- Left side of a drone's battery box, and the side from which its door swings.
- Datum: middle of the box's depth, y rearward; heights from the tray's upper face. The body's bottom plate is at 163.
- It lies against three square posts, 10 mm wide, at y = -115, 0 and 115.
- The posts at 0 and 115 have M2.5 threads at heights 32 and 131.
- Four small hinges sit outside at y = -115, heights 32, 65, 98 and 131. Their M2.5 screws go on into the front post.
- The closed door's inner face is at y = -123. It should rest on the wall and not on the post.
- The latches pull the door across, which presses each hinge on the wall with about 50 N.
- Tray and bottom plate carry no load through this wall.
- 200 a year, outdoors.

The posts do the carrying, so this wall only has to close the side and pack out the hinges. A 1.5 mm phenolic sheet, routed, is enough. The hinge pins stand at y = -126.5, so the 50 N tips each leaf about its screw onto the wall's front edge, 3 mm ahead of the post, with up to 50 x 11.5 / 8 = 72 N. Over the leaf's width of 8 mm that bends the sheet with 72 x 3 / (8 x 1.5² / 6) = 72 MPa, and phenolic laminate stands about 100.

It is 246 long, from y = -123 to 123. The front edge therefore stands 3 mm ahead of the post and gives the door a straight edge to close on.

Height is 162.6, which leaves 0.2 at top and bottom. Without that gap a wall cut slightly tall would hold the posts off their seats.

Holes are 2.9 for M2.5. There are two at each of the rear posts and four at the front, where the hinge screws also fix the wall, so it needs no others there.

The part in CadQuery (millimetres):

```python
"""Hinge wall, drawn flat about its middle: x is the brief's y, y is the brief's height less 81.5, and z runs inward from the outer face.
The levels below count from the ground; the tray's upper face is at 410."""

import cadquery as cq

CLEAR = {2.5: 2.9, 3: 3.4, 4: 4.5}
BOTTOM_Z = 573
WALL_T = 1.5
TAB_PLAY = 0.2
TRAY_Z = 408
TRAY_T = 2
BOX_Z = TRAY_Z + TRAY_T
BOX_H = BOTTOM_Z - BOX_Z
BOX_DEEP = 123
BOX_MID = BOX_Z + BOX_H / 2
BOX_POST_Y = 115
HINGE_PITCH = 33
HINGE_Z = [BOX_MID + HINGE_PITCH * (k - 1.5) for k in range(4)]
SIDE_SCREW_Z = (HINGE_Z[0], HINGE_Z[-1])
SIDE_SCREWS = [(y, z) for y in (0, BOX_POST_Y) for z in SIDE_SCREW_Z]

half = BOX_DEEP
screws = SIDE_SCREWS + [(-BOX_POST_Y, z) for z in HINGE_Z]

panel = (
    cq.Workplane("XY")
    .rect(2 * half, BOX_H - 2 * TAB_PLAY)
    .pushPoints([(along, z - BOX_MID) for along, z in screws])
    .circle(CLEAR[2.5] / 2)
    .extrude(WALL_T)
)

result = panel
```
